Design the small pinion of a servo's second compound gear. It turns freely on a fixed 1.5 mm steel pin, at about 750 rpm, greased.

Measure from its lower end. That end runs on a fixed face at -0.05, and another fixed face lies at 6.4. A brass wheel, which drives it, has a web from 0 to 1.8 that must be fast on the pinion and go on from below. The pinion drives a brass wheel of 38 teeth, module 0.4, 20°, shift -0.4, at 9.6 mm centres, lying from 3.35 to 6.25.

At stall the teeth push with 44 N and the web brings in 88 mN m. The year's need is 50,000.

The centres leave 10 teeth, and a shift of +0.4 leaves them almost no undercut. The wheel overlaps 2.65 mm of full tooth. With a form factor near a third, 44 / (2.65 x 0.4 x 0.33) gives about 125 MPa at the root, which C360 brass carries.

To hold the web I let the pinion's teeth run on through it, turned down from 5.1 to 4.3 mm over 1.8 mm. They act as a ten-toothed key, and the step is a shoulder to press against. One hobbing pass cuts both lengths, so key and teeth are always in line.

The bore is 1.52 mm, 0.02 over the pin, and leaves 0.9 mm of metal under the roots. The length of 6.3 mm gives 0.15 mm of end play. Both ends are bevelled down to a plain ring, so that no tooth corners scrape the fixed faces.

CAD program (build123d, mm):

```python
"""Second pinion."""

import math
from collections import namedtuple
from build123d import *

Gear = namedtuple("Gear", "module teeth shift tip_d thin")
PINION_2 = Gear(0.4, 10, 0.4, 5.1, 0.01)
PRESSURE_ANGLE = 20
OUTER_PIN_D = 1.5
BORE_PLAY = 0.02
OUTER_BORE = OUTER_PIN_D + BORE_PLAY
PINION_2_L = 6.3
KEY_2_D = 4.3
DRUM_H = 5
DRUM_DEPTH = 3.2
KEY_LEAD, TOOTH_LEAD, BORE_LEAD = 0.3, 0.3, 0.1  # lead-ins on keys, tooth ends and bores


def half_section(*points):
    """The half section of a round piece from (diameter, z) points."""
    with BuildSketch(Plane.XZ) as sketch:
        with BuildLine():
            Polyline([(d / 2, z) for d, z in points], close=True)
        make_face()
    return sketch.sketch


def polar(radius, angle):
    return Vector(radius * math.cos(angle), radius * math.sin(angle))


def root_d(gear):
    return gear.module * (gear.teeth - 2.5 + 2 * gear.shift)


def toothed(gear, z=0.0, tip_d=None, root_play=0.0):
    """The outline of an involute gear, with a tooth on +x."""
    angle, pitch_r = math.radians(PRESSURE_ANGLE), gear.module * gear.teeth / 2
    base_r, tip_r = pitch_r * math.cos(angle), (tip_d or gear.tip_d) / 2
    root_r = root_d(gear) / 2 + root_play
    foot_r = max(base_r, root_r + 0.25 * gear.module)
    thickness = gear.module * (math.pi / 2 + 2 * gear.shift * math.tan(angle)) - gear.thin

    def half(radius):
        roll = math.acos(min(1, base_r / radius))
        return thickness / (2 * pitch_r) + math.tan(angle) - angle - math.tan(roll) + roll

    edges, step = [], 2 * math.pi / gear.teeth
    for middle in (k * step for k in range(gear.teeth)):
        for side in (-1, 1):
            edges.append(Edge.make_three_point_arc(*(polar(r, middle + side * half(r)) for r in (foot_r, (foot_r + tip_r) / 2, tip_r))))
        edges.append(Edge.make_three_point_arc(*(polar(tip_r, middle + side * half(tip_r)) for side in (-1, 0, 1))))
        edges.append(Edge.make_three_point_arc(polar(foot_r, middle + half(foot_r)), polar(root_r, middle + step / 2), polar(foot_r, middle + step - half(foot_r))))
    return Pos(0, 0, z) * Face(Wire(edges))


def pinion_blank(gear, length, key_d=None, key_l=0.0, key_lead=KEY_LEAD):
    """The turned outside of a pinion as (diameter, distance) points, from its key end to its free end, where the teeth are bevelled down to a plain face."""
    face_d = round(root_d(gear) + 0.05, 2)
    if not key_d:
        start = [(face_d, 0), (gear.tip_d, TOOTH_LEAD)]
    else:
        start = [*([(face_d, 0)] if key_lead else []), (key_d, key_lead), (key_d, key_l), (gear.tip_d, key_l)]
    return [*start, (gear.tip_d, length - TOOTH_LEAD), (face_d, length)]


PINION_2_BLANK = pinion_blank(PINION_2, PINION_2_L, KEY_2_D, DRUM_H - DRUM_DEPTH)
gear = PINION_2
blank = PINION_2_BLANK
bore = OUTER_BORE
key_up = False

length = blank[-1][1]
outside = [(d, length - z if key_up else z) for d, z in blank]
with BuildPart() as pinion:
    extrude(toothed(gear), length, dir=(0, 0, 1))
    revolve(half_section((0, outside[0][1]), *outside, (0, outside[-1][1])), Axis.Z, mode=Mode.INTERSECT)
    mouth = bore + 2 * BORE_LEAD
    revolve(half_section((0, 0), (mouth, 0), (bore, BORE_LEAD), (bore, length - BORE_LEAD), (mouth, length), (0, length)), Axis.Z, mode=Mode.SUBTRACT)

result = pinion.part
```
